The sloping control console of a bench machine ends at the rear in a level ledge of 2 mm steel sheet, only 11 mm deep from front to back. Somebody will hit the stop button hard, and the ledge must not bend for good. Design the support under it.

The console spans 786 mm between the steel side walls of the base. The ledge's underside is the datum for height. Machine beds start 0.5 mm behind the ledge's rear edge, at the same height, so the support has to stay ahead of that edge. Take the blow as 200 N, at worst in the middle of the span and all on this piece. It works indoors, and 150 are made a year.

A flat steel bar on edge fits under the 11 mm ledge and is stiff against a blow from above. It is 6 mm thick and 20 mm high, and is sawn to the full 786 mm so that it can be welded to both side walls as well as to the ledge.

As a plain beam on two supports it sees 200 x 786 / 4 = 39,300 N mm. Its section modulus is 6 x 20² / 6 = 400 mm³, which makes 98 MPa, well under the 235 MPa at which this steel yields. The sag is about 2.4 mm and springs back; the welded ledge and ends reduce it.

Laid flat, the same bar would have a modulus of 120 mm³ and reach 328 MPa, so it would stay bent. There are no holes: the weld holds it, and S235 welds without preparation.

CAD program (FreeCAD, mm):

```python
"""Console bar. Stands on edge under the console's rear ledge, and takes a blow on the stop button."""

import FreeCAD as App
import Part
from FreeCAD import Vector

WIDTH = 790
SHELL_T = 2
BAR_T = 6
PAD_W = 20

length = WIDTH - 2 * SHELL_T
bar = Part.makeBox(length, BAR_T, PAD_W, Vector(-length / 2, -BAR_T / 2, -PAD_W))

result = bar
Part.show(result)
```
